Close the ends of a robot's hollow arm, and stop the slider inside if it overruns. One design must serve both ends; that makes 400 a year.

Datum: the beam's screw seat at mid-height, in the plane of the arm's outer end. x points into the beam, y inward along the arm, z up.

1. Beam: ends at y = 12. Its seat lies at x = 0, z = ±19.7, with M4 threads at y = 19, z = ±12.5. Its far side is at x = 21.
2. Sheet cover: slides on lengthwise. Inner faces at x = -46.8 and z = ±30, inner bend radius 1.2. It is held by M2.5 screws along x at y = 7, z = ±12.
3. Buffer: 10 mm across, on an M4 stud 6 mm long, along y at x = -16.5, z = 0, seated at y = 26.
4. A belt pulley 24 mm across and 18 mm high turns at x = -34, y = 25, z = 0. Its holder reaches to y = 33, in the slider's way, and a fillet on it meets the bar under the slider at y = 33.8. Both shift up to 1.5 mm either way along y to tension the belt.
5. Overrun: 8 kg at 0.6 m/s. In work, the slider's end comes no further out than y = 40.

Two jobs meet here: a lid that the cover slides over, and an anchor for the buffer. Both suit one milled piece of 6061-T6, powder-coated.

The lid is 12 mm thick and 59.4 mm high, in a cover that is 60 mm high inside. Its two outer corners have a 2 mm radius, so they clear the cover's 1.2 mm bends. Two M2.5 threads in its side take the cover's screws.

Two fits shape the lid. At the full 60 mm it would have no play in the cover: with some 0.08 mm of coat on each face of lid and cover, it would bind by 0.3 mm. Milled to 59.4 mm before it is coated, it keeps 0.3 mm of play. And with the belt's tensioner fully out, the pulley's rim reaches y = 25 - 1.5 - 12 = 11.5, which is 0.5 mm beyond the lid's inner face. A recess 1.5 mm deep, 16 mm wide and 24 mm high is therefore milled into that face, centred on x = -34, z = 0. It leaves 1 mm to the rim.

A tongue, 17 mm long and 36 mm high, reaches inward along the beam's seat. It is 21 mm thick, which leaves 1 mm to the pulley. Two M4 screws pass through it, with heads sunk 9 mm from the open side.

The overrun brings 0.5 x 8 x 0.6² = 1.4 J. If the buffer gives 3.7 mm, the mean force is 390 N and the peak about twice that, 780 N, shared by two M4 screws in shear. The buffer stands 16.5 mm off the seat, and the screws 7 mm from the seat's outer edge, so the peak also pulls on them with 780 x 16.5 / 7 = 1840 N, or 920 N each. A stainless M4 of class 70 yields near 3900 N, so they hold.

Seated at y = 26, as the brief has it, the buffer couldn't give that much: after 2.2 mm the bar under the slider would strike the pulley's holder, or after 0.7 mm if the holder is fully in. The tongue's 17 mm therefore seat the buffer 3 mm further in, at y = 29. It ends at y = 39, just beyond the slider's working range, and has at least 39 - 33.8 - 1.5 = 3.7 mm to give.

The shape is the same above and below mid-height. Turned over, it therefore fits the other end, where the buffer's thread stays empty.

CAD program (OpenSCAD, mm):

```openscad
// Arm cap, drawn in the robot's coordinates: the brief's datum lies at x = 222, y = -306, z = 330, with the axes the same way round.

$fn = 96;
eps = 0.01;

// thread diameter, value
PITCH = [[2.5, 0.45], [4, 0.7]];
CLEARANCE = 4.5;    // M4
COUNTERBORE = 7.6;  // M4
THIN = 1.2;

function about(middle, size) = [middle - size / 2, middle + size / 2];
function inset(span, by) = [span[0] + by, span[1] - by];

ARM_X = [174, 243];
ARM_Y = -306;
ARM_MID = 330;
ARM_Z = about(ARM_MID, 60);
ARM_SEAT = 222;
ARM_STEP = 218;
CAP_T = 12;
CAP_TONGUE = 17;  // the tongue holds the buffer far enough in to stop the slider before it strikes the pulley's holder
CAP_GRIP = 12;
CAP_SINK = 9;
CAP_BUFFER = [205.5, ARM_Y + CAP_T + CAP_TONGUE, ARM_MID];
BUFFER_D = 4;
BUFFER_THREAD = 6;
COVER_SCREW_D = 2.5;
COVER_SCREW_LENGTH = 6;
SLIDER_WEB = 201;
COVER_PLAY = 0.6;  // between lid and cover, before both are coated
Y_BELT_X = 188;
PULLEY_RECESS = [16, 24, 1.5, 3.2];  // width, height, depth and corner radius: room for the pulley with its tensioner fully out

left = ARM_X[0] + THIN;
body = ARM_Y + CAP_T;
lid = inset(ARM_Z, COVER_PLAY / 2);
step = inset(ARM_Z, THIN);

// Extrudes an x, z profile from y0 to y1.
module prism(y0, y1) {
    translate([0, y1, 0])
        rotate([90, 0, 0])
            linear_extrude(y1 - y0)
                children();
}

module block(x, y, z) {
    translate([x[0], y[0], z[0]])
        cube([x[1] - x[0], y[1] - y[0], z[1] - z[0]]);
}

// Blind thread along +z, with the tap drill two pitches deeper.
module tapped(d, length) {
    pitch = lookup(d, PITCH);
    depth = length + 2 * pitch;
    translate([0, 0, -eps]) {
        cylinder(d = d, h = depth + eps);
        cylinder(d = d - pitch, h = depth + 2 * pitch + eps);
    }
}

module cap_profile() {
    r = 2;
    hull() {
        for (z = inset(lid, r))
            translate([left + r, z])
                circle(r);
        translate([ARM_STEP - 1, lid[0]])
            square([1, lid[1] - lid[0]]);
    }
    translate([ARM_STEP - 1, step[0]])
        square([ARM_X[1] - ARM_STEP + 1, step[1] - step[0]]);
}

module pulley_recess() {
    r = PULLEY_RECESS[3];
    prism(body - PULLEY_RECESS[2], body + eps)
        translate([Y_BELT_X, ARM_MID])
            offset(r)
                square([PULLEY_RECESS[0] - 2 * r, PULLEY_RECESS[1] - 2 * r], center = true);
}

// Clearance hole along x, counterbored from the slider's web.
module cap_screw_hole() {
    rotate([0, 90, 0]) {
        translate([0, 0, -eps])
            cylinder(d = CLEARANCE, h = CAP_GRIP + 2 * eps);
        translate([0, 0, -CAP_SINK - eps])
            cylinder(d = COUNTERBORE, h = CAP_SINK + eps);
    }
}

// The cover slides off over it.
module arm_cap() {
    difference() {
        union() {
            prism(ARM_Y, body)
                cap_profile();
            block([SLIDER_WEB, ARM_SEAT], [body - 1, body + CAP_TONGUE], about(ARM_MID, 36));
        }

        block([ARM_STEP, ARM_X[1] + 1], [ARM_Y - 1, ARM_Y + 0.5], ARM_Z);

        pulley_recess();

        for (z = about(ARM_MID, 25))
            translate([ARM_SEAT - CAP_GRIP, ARM_Y + CAP_T + 7, z])
                cap_screw_hole();

        for (z = about(ARM_MID, 24))
            translate([left, ARM_Y + 7, z])
                rotate([0, 90, 0])
                    tapped(COVER_SCREW_D, COVER_SCREW_LENGTH - THIN);

        translate(CAP_BUFFER)
            rotate([90, 0, 0])
                tapped(BUFFER_D, BUFFER_THREAD);
    }
}

arm_cap();
```
